A sealed glass unit, 28 mm thick (two 5 mm panes, 18 mm apart), sits in a door leaf's rebate with 6 mm between its edge and the metal. Design the blocks that fill this gap at four places in each leaf and let the glass brace the leaf against sagging. While the unit is being put in, half of the gap must stay free at its sides and top. A block may carry up to 800 N, and both panes must be supported. The rebate is clear from 0.2 mm indoors of the unit to 5 mm outdoors of it. Rainwater reaches the place, and the blocks must not harm the edge seal. At two to a place in three leaves, a year's doors use 48,000.

Half the gap is 3 mm, so the blocks are 3 mm thick and used in pairs. At the foot, both are laid before the unit stands on them. At the sides and top, one is stuck to the metal first; the unit goes in with 3 mm to spare, and the second then slides into the gap. But 3 mm won't always suit the second one at the sides and top. A unit of this size may be 2 mm over or under, which leaves 1 to 5 mm at the top: a block that is too thick doesn't go in, and a loose one doesn't brace the leaf. These last three blocks of each leaf are therefore stocked in 1, 2, 3, 4 and 5 mm, and chosen to square the leaf. The other five are always 3 mm.

Rigid PVC is softer than glass, doesn't rot or swell in water and comes as extruded strip. At this number, sawing strip to length is all the work that the piece needs. The five thicknesses take five strips, all of one width and sawn to one length.

The width is 28 mm, that of the unit, so both panes stand on it and it still clears the indoor side of the rebate. The length is 80 mm. The two pane edges then bear on 2 x 5 x 80 = 800 mm², and 800 N gives 1 MPa, which rigid PVC carries easily.

CAD program (CadQuery, mm):

```python
"""Packer of the first layer, in its place on the leaf's bar: x from the bar's outer edge toward the glass, y from its indoor face outdoors, z along the bar from the block's middle."""

import cadquery as cq

POCKET_X = 63
GLASS_Y = 29
GLASS_T = 28
PACKER_T = 3  # the last block at the sides and top is 1, 2, 3, 4 or 5, to suit the unit
PACKER_L = 80

result = (
    cq.Workplane("XY", origin=(POCKET_X, GLASS_Y, 0))
    .box(PACKER_T, GLASS_T, PACKER_L, centered=(False, False, True))
)
```
